Through the 1.5 mm sheet wall of a pressure controller, this fitting joins a hose from outside to one inside, both of 4 mm bore and pushed on by hand. The wall has an 8.4 mm hole for it, with the next fitting's hole 20 mm away. It passes clean air at up to 125 Pa with next to no flow, and a leak would falsify the reading; 1,200 are needed a year.

A leak matters more than strength here, so the barbs are turned: a moulded one would have a parting line along which air escapes. I use free-cutting brass C360 from 12 mm hexagon bar, nickel plated for the clean air. The hexagon serves as shoulder and spanner flats, and its 13.9 mm corners clear the neighbour 20 mm away.

An M8 x 1 shank, 9 mm long, passes the wall and leaves room for a 0.8 mm toothed washer and a 4 mm nut: 6.3 mm in all.

Both ends have the same 10 mm barb. It rises from a 3.8 mm tip to 4.8 mm, which stretches the hose by a fifth, then drops to a 4 mm stem that the hose closes on. The 2.2 mm bore leaves 0.8 mm of wall at the tip.

CAD program (OpenSCAD, mm):

```openscad
// Pressure port.

$fn = 96;

PORT_AF = 12;
PORT_HEX = 6;
PORT_D = 8;
PORT_PITCH = 1;
PORT_SHANK = 9;
PORT_BORE = 2.2;
BARB_L = 10;
BARB_CONE = 4;
BARB_D = 4.8;
BARB_TIP = 3.8;
STEM_D = 4;

eps = 0.01;

module shank() {
    c = 0.7 * PORT_PITCH;
    translate([0, 0, -PORT_SHANK])
        hull() {
            cylinder(d = PORT_D - 2 * c, h = PORT_SHANK);
            translate([0, 0, c])
                cylinder(d = PORT_D, h = PORT_SHANK - c + eps);
        }
}

// Hose barb that stands on z = 0 and points up
module barb() {
    translate([0, 0, -eps])
        cylinder(d = STEM_D, h = BARB_L - BARB_CONE + 2 * eps);
    translate([0, 0, BARB_L - BARB_CONE])
        cylinder(d1 = BARB_D, d2 = BARB_TIP, h = BARB_CONE);
}

module port() {
    difference() {
        union() {
            cylinder(r = PORT_AF / 2 / cos(30), h = PORT_HEX, $fn = 6);
            shank();
            translate([0, 0, PORT_HEX])
                barb();
            translate([0, 0, -PORT_SHANK])
                rotate([180, 0, 0])
                    barb();
        }
        translate([0, 0, -PORT_SHANK - BARB_L - 1])
            cylinder(d = PORT_BORE, h = PORT_SHANK + PORT_HEX + 2 * BARB_L + 2);
    }
}

port();
```
